- Covers the top of a quadcopter's rotor pod, over a small motor that gives off nearly 1 W in hover and needs air. It is a showpiece, with a bright metal look.
- Datum: its seat on the pod, on the rotor axis; x outward, heights upward.
- Seat: a recess 0.6 mm deep, shaped as a 13.7 mm radius about x = 0 and a 6.9 mm radius about x = -10.6 with tangents.
- Inside: the rotor's upper bush, 7.9 mm high at the axis. The motor, 7 mm across at x = -9.15, with leads on top up to 7.2 mm.
- A post at x = -14.3 ends at 6.5 mm, with a 1.1 mm pilot for a 1.4 mm screw.
- Above: a 6.4 mm propeller hub turns at the axis, down to 8 mm, under its 11.2 mm disc, which starts at 12.1 mm. The blades sweep 9 mm high at 17 mm radius and higher further in.
- Removable. Four a craft, 400,000 a year.

Height decides this cap. The leads reach 7.2 mm and the blades pass at 9 mm near the nose, so the roof there has to fit between. I set its top at 8.4 mm and make it 1.1 mm thick, which leaves 0.1 mm over the leads.

A round crown, centred 2.2 mm inboard of the axis, rises to 9.4 mm, where the blades are higher. It clears the bush, and the 7.2 mm bore on the axis clears the turning hub by 0.4 mm.

Five 3.1 mm holes and two of 2 mm let air through: 5 x 7.5 + 2 x 3.1 = 44 mm².

One screw at the nose clamps the cap to the post, in a well that keeps its head under the blades. A notch in the foot takes a blade to prise the cap off.

It is moulded in ABS with 0.9 mm sides and chromed all over. The gate stands beside the bore, within 5.6 mm of the axis, where the disc on the propeller's hub covers its mark.

The model, in build123d:

```python
"""Motor cap. Its seat lies at z = 6, so z is 6 mm more than the brief's heights."""

import math
from functools import cache
from build123d import *

WALL = 0.9
DRAFT = 1
PLAY = 0.1
SMALL_CLEAR = 1.55
SMALL_WELL = 3.0
CAP_SEAT, CAP_TOP, CAP_CROWN_TOP = 6, 14.4, 15.4
CAP = [(CAP_SEAT, 0, 13.6, -10.6, 6.8), (8.6, 0, 13.4, -10.6, 6.7), (11.1, 0, 12.8, -10.6, 6.5), (13.1, 0, 11.3, -10.7, 6.2), (CAP_TOP, 0, 9, -10.9, 5.6)]
CAP_CROWN_X, CAP_CROWN_D, CAP_CROWN_LEAN, CAP_BORE, CAP_ROOF = -2.2, 15.2, 50, 7.2, 1.1
CAP_VENT_X, CAP_VENT_R, CAP_VENT_D, CAP_VENT_ANGLES = -1, 10.2, 3.1, (0, 56, 116, -116, -56)
CAP_NOSE_VENTS, CAP_NOSE_VENT_D = ((-12.7, 3.8), (-12.7, -3.8)), 2
CAP_SCREW_X, CAP_SCREW_SEAT, CAP_SCREW_RIM = -14.3, 13.5, 0.3
CAP_NOTCH_WIDE, CAP_NOTCH_HIGH, CAP_DENT_X, CAP_DENT = 2.4, 1.6, -10.5, 1.2  # a notch to prise it off, and a dent in its crown
MOTOR_LONG = 20
MOTOR_FACE = -7.6


def post(d, z0, z1, draft=DRAFT):
    """A round of diameter d at z0 that narrows toward z1 by the draft; a negative draft widens it."""
    r0, r1 = d / 2, d / 2 - abs(z1 - z0) * math.tan(math.radians(draft))
    with BuildPart() as part:
        with BuildSketch(Plane.XZ):
            Polygon((0, z0), (r0, z0), (r1, z1), (0, z1), align=None)
        revolve(axis=Axis.Z)
    return part.part


def slab(x0, x1, y0, y1, z0, z1, draft=DRAFT):
    """A block of that plan at z0 that narrows toward z1 by the draft; a negative draft widens it."""
    lean = 2 * abs(z1 - z0) * math.tan(math.radians(draft))
    with BuildPart() as part:
        for z, less in ((z0, 0), (z1, lean)):
            with BuildSketch(Plane(((x0 + x1) / 2, (y0 + y1) / 2, z))):
                Rectangle(abs(x1 - x0) - less, abs(y1 - y0) - less)
        loft(ruled=True)
    return part.part


def drop(z, x, r, nose_x, nose_r, inset=0):
    """The cap's outline at one height: the round, the nose and their two tangents."""
    r, nose_r = r - inset, nose_r - inset
    sin = (r - nose_r) / (x - nose_x)
    cos = math.sqrt(1 - sin * sin)
    a, b = (x - r * sin, r * cos), (nose_x - nose_r * sin, nose_r * cos)
    with BuildSketch(Plane.XY.offset(z)) as outline:
        with BuildLine():
            ThreePointArc((a[0], -a[1]), (x + r, 0), a)
            Line(a, b)
            ThreePointArc(b, (nose_x - nose_r, 0), (b[0], -b[1]))
            Line((b[0], -b[1]), (a[0], -a[1]))
        make_face()
    return outline.sketch.face()


@cache
def pod_form(rows, inset=0, floor=None):
    """The cap without its crown, solid, from its open side to its closed one; with an inset, the room in it, which ends at floor."""
    way = math.copysign(1, rows[-1][0] - rows[0][0])
    sections = []
    for k, row in enumerate(rows):
        before, after = rows[max(k - 1, 0)], rows[min(k + 1, len(rows) - 1)]
        lean = math.atan2(before[2] - after[2], abs(after[0] - before[0])) * (k > 0)
        z, x, r, nose_x, nose_r = row
        sections.append(drop(z - way * inset * math.sin(lean), x, r - inset * math.cos(lean), nose_x, nose_r - inset))
    with BuildPart() as form:
        loft(sections)
        if inset:
            end = rows[-1][0] - way * inset if floor is None else floor
            split(bisect_by=Plane.XY.offset(end), keep=Keep.BOTTOM if way > 0 else Keep.TOP)
    return form.part


@cache
def cap_form(inset):
    """A motor cap, solid, with its round crown; with an inset, the room in it."""
    roof = inset * CAP_ROOF / WALL
    with BuildPart() as form:
        add(pod_form(tuple(CAP), inset, CAP_TOP - roof))
        with Locations((CAP_CROWN_X, 0)):
            add(post(CAP_CROWN_D - inset, CAP_CROWN_TOP - roof, CAP_TOP - 0.8 - roof, -CAP_CROWN_LEAN))
    return form.part


def cap_notch():
    nose = CAP[0][3] - CAP[0][4]
    return slab(nose - 1, nose + 1.5, -CAP_NOTCH_WIDE / 2, CAP_NOTCH_WIDE / 2, CAP_SEAT - 1, CAP_SEAT + CAP_NOTCH_HIGH, 3)


@cache
def make_motor_cap():
    with BuildPart() as cap:
        add(cap_form(0))
        add(cap_form(WALL), mode=Mode.SUBTRACT)
        with Locations((CAP_SCREW_X, 0)):
            add(post(SMALL_WELL + 2 * WALL, CAP_TOP + CAP_SCREW_RIM, MOTOR_FACE + MOTOR_LONG + PLAY, -DRAFT))
            add(post(SMALL_WELL, CAP_SCREW_SEAT, CAP_TOP + 1, -DRAFT), mode=Mode.SUBTRACT)
            add(post(SMALL_CLEAR, CAP_SEAT, CAP_TOP, 0), mode=Mode.SUBTRACT)
        with BuildSketch(Plane.XY.offset(CAP_SEAT + 3)):
            Circle(CAP_BORE / 2)
            with Locations(*[Vector(CAP_VENT_X, 0) + Vector(CAP_VENT_R, 0).rotate(Axis.Z, angle) for angle in CAP_VENT_ANGLES]):
                Circle(CAP_VENT_D / 2)
            with Locations(*CAP_NOSE_VENTS):
                Circle(CAP_NOSE_VENT_D / 2)
        extrude(amount=8, mode=Mode.SUBTRACT)
        with Locations((CAP_DENT_X, 0)):
            add(slab(-CAP_DENT / 2, CAP_DENT / 2, -CAP_DENT / 2, CAP_DENT / 2, CAP_TOP + 0.6, CAP_CROWN_TOP + 1, -3), mode=Mode.SUBTRACT)
        add(cap_notch(), mode=Mode.SUBTRACT)
    return cap.part


result = make_motor_cap()
```
